A frameless motor in a robot's joint drive sits in a round cup, 66 mm outside and 60.05 mm in the bore, and needs its open end closed. With the motor axis and the cup's end face as datum, the rotor turns at up to 4,000 rpm in a bearing of 13 × 4 mm that starts 2.5 mm inside the face and needs 0.2 mm of end room. The rotor ends 3.5 mm inside the face, the windings 1 mm inside, at 56.4 mm across. Four M4 screws pass through ears on the cup, 11 mm across, at (±28, −21.5) and (±24, 26). An angle sensor sits outside on two M3 screws 24 mm apart and reads a magnet on the shaft's end. Three motor leads leave toward −y. A cover allows the cap 3.5 mm of thickness. Make 200 a year.

The bearing must run true to the stator, so the cap centres itself in the same bore that holds it. A spigot 60 mm across and 1.2 deep does this. Its inside is 57.2 mm, which clears the windings by 0.4 mm a side, and it is left open over 24 mm where the leads pass.

The cap is milled from 7075, with the bearing seat cut true to the spigot. The plate is 3 mm thick, just enough to sink the M4 heads. That is too thin for the bearing, so a boss 32 mm across goes 2.5 mm inward and stays 1 mm off the rotor. The seat is 4.2 mm deep for the end room, with a 10 mm hole through which the sensor sees the magnet.

The same boss gives the sensor's M3 threads 5.5 mm of length. A notch 12 mm wide in the rim lets the leads out.

CAD program (FreeCAD, mm):

```python
"""Motor cap. The motor axis stands at x = 0, y = 72.5 and the cup's end face at z = 57; +z points out of the cup."""

import math
import FreeCAD as App
import Part
from FreeCAD import Vector

OUT_MODULE = 1.25
OUT_TEETH = 54
PINION_TEETH = 14
IN_MODULE = 0.8
WHEEL_TEETH = 59
DRIVE_TEETH = 16
MID_Y = OUT_MODULE * (OUT_TEETH + PINION_TEETH) / 2
MOTOR_Y = MID_Y + IN_MODULE * (WHEEL_TEETH + DRIVE_TEETH) / 2
LID_R = 37
CUP_Z = 57
CAP_T = 3
CUP_R = 33
LEAD_WAY = 12
STATOR_D = 60
MOTOR_BEARING = (5, 13, 4)
MOTOR_SEAT = MOTOR_BEARING[1] + 0.01  # H7
END_PLAY = 0.2  # each shaft carries two pressed bearings, whose outer rings slide into their seats with this much room
ROTOR_SEATS = (31.5, 54.5)
TIE_SCREWS = [(28, 51), (-28, 51), (24, 98.5), (-24, 98.5)]
ENCODER_SCREWS = [(12, MOTOR_Y), (-12, MOTOR_Y)]
CLEAR = {2: 2.4, 3: 3.4, 4: 4.5, 5: 5.5, 6: 6.6, 8: 9}


def disc(d, z0, z1):
    """A cylinder on the motor axis, from z0 to z1."""
    return Part.makeCylinder(d / 2, z1 - z0, Vector(0, MOTOR_Y, z0))


def holes(points, d, mouth, floor, lead=0):
    """Holes from mouth to floor, with a lead-in or countersink of that width."""
    profile = [Vector(0, 0, mouth), Vector(d / 2 + lead, 0, mouth)]
    if lead:
        profile.append(Vector(d / 2, 0, mouth + math.copysign(lead, floor - mouth)))
    profile += [Vector(d / 2, 0, floor), Vector(0, 0, floor)]
    face = Part.Face(Part.makePolygon(profile + profile[:1]))
    solid = face.revolve(Vector(0, 0, 0), Vector(0, 0, 1), 360)
    return [solid.translated(Vector(x, y, 0)) for x, y in points]


def countersunk(points, size, mouth, floor):
    return holes(points, CLEAR[size], mouth, floor, (2.24 * size - CLEAR[size]) / 2)


def cup_face(z, r=5.5):
    """The cup's round outline with a lug at each tie screw; lugs and the corners beside them have radius r."""
    centre = Vector(0, MOTOR_Y, z)

    def polar(at, radius, angle):
        return at + Vector(radius * math.cos(angle), radius * math.sin(angle), 0)

    points = []  # start and middle of each arc, counterclockwise
    screws = sorted(TIE_SCREWS, key=lambda p: math.atan2(p[1] - MOTOR_Y, p[0]))
    for i, (x, y) in enumerate(screws):
        lug = Vector(x, y, z)
        angle = math.atan2(y - MOTOR_Y, x)
        reach = math.hypot(x, y - MOTOR_Y)
        turn = math.acos((reach**2 + (CUP_R + r)**2 - (2 * r)**2) / (2 * reach * (CUP_R + r)))
        corners = []
        for a in (angle - turn, angle + turn):
            corner = polar(centre, CUP_R + r, a)
            on_cup = polar(centre, CUP_R, a)
            on_lug = (corner + lug) * 0.5
            way = (on_cup + on_lug) * 0.5 - corner
            corners.append((on_cup, corner + way * (r / way.Length), on_lug))
        points += corners[0]
        points.append(polar(lug, r, angle))
        points += reversed(corners[1])
        points.append(polar(centre, CUP_R, (i - 1) * math.pi / 2))
    points.append(points[0])
    edges = [Part.Arc(*points[i:i + 3]).toShape() for i in range(0, len(points) - 1, 2)]
    return Part.Face(Part.Wire(edges))


top = CUP_Z + CAP_T
cap = cup_face(CUP_Z).extrude(Vector(0, 0, CAP_T))

spigot = disc(STATOR_D, CUP_Z - 1.2, CUP_Z).cut(disc(STATOR_D - 2.8, CUP_Z - 1.2, CUP_Z))
spigot = spigot.cut(Part.makeBox(2 * LEAD_WAY, MOTOR_Y, 1.2, Vector(-LEAD_WAY, 0, CUP_Z - 1.2)))
cap = cap.multiFuse([spigot, disc(32, ROTOR_SEATS[1], CUP_Z)]).removeSplitter()

for hole in holes([(0, MOTOR_Y)], MOTOR_SEAT, ROTOR_SEATS[1], ROTOR_SEATS[1] + MOTOR_BEARING[2] + END_PLAY, 0.3):
    cap = cap.cut(hole)
for hole in holes([(0, MOTOR_Y)], 10, ROTOR_SEATS[1], top):
    cap = cap.cut(hole)

# way of the motor's leads
half = LEAD_WAY / 2
z = ROTOR_SEATS[1]
a, b = Vector(-half, LID_R - 5, z), Vector(half, LID_R - 5, z)
c, d = Vector(half, LID_R + 3.5, z), Vector(-half, LID_R + 3.5, z)
way = Part.Wire([
    Part.LineSegment(a, b).toShape(),
    Part.LineSegment(b, c).toShape(),
    Part.Arc(c, Vector(0, LID_R + 3.5 + half, z), d).toShape(),
    Part.LineSegment(d, a).toShape(),
])
cap = cap.cut(Part.Face(way).extrude(Vector(0, 0, top - z)))

for hole in countersunk(TIE_SCREWS, 4, top, CUP_Z) + holes(ENCODER_SCREWS, 3, ROTOR_SEATS[1], top):
    cap = cap.cut(hole)

result = cap.removeSplitter()
Part.show(result)
```
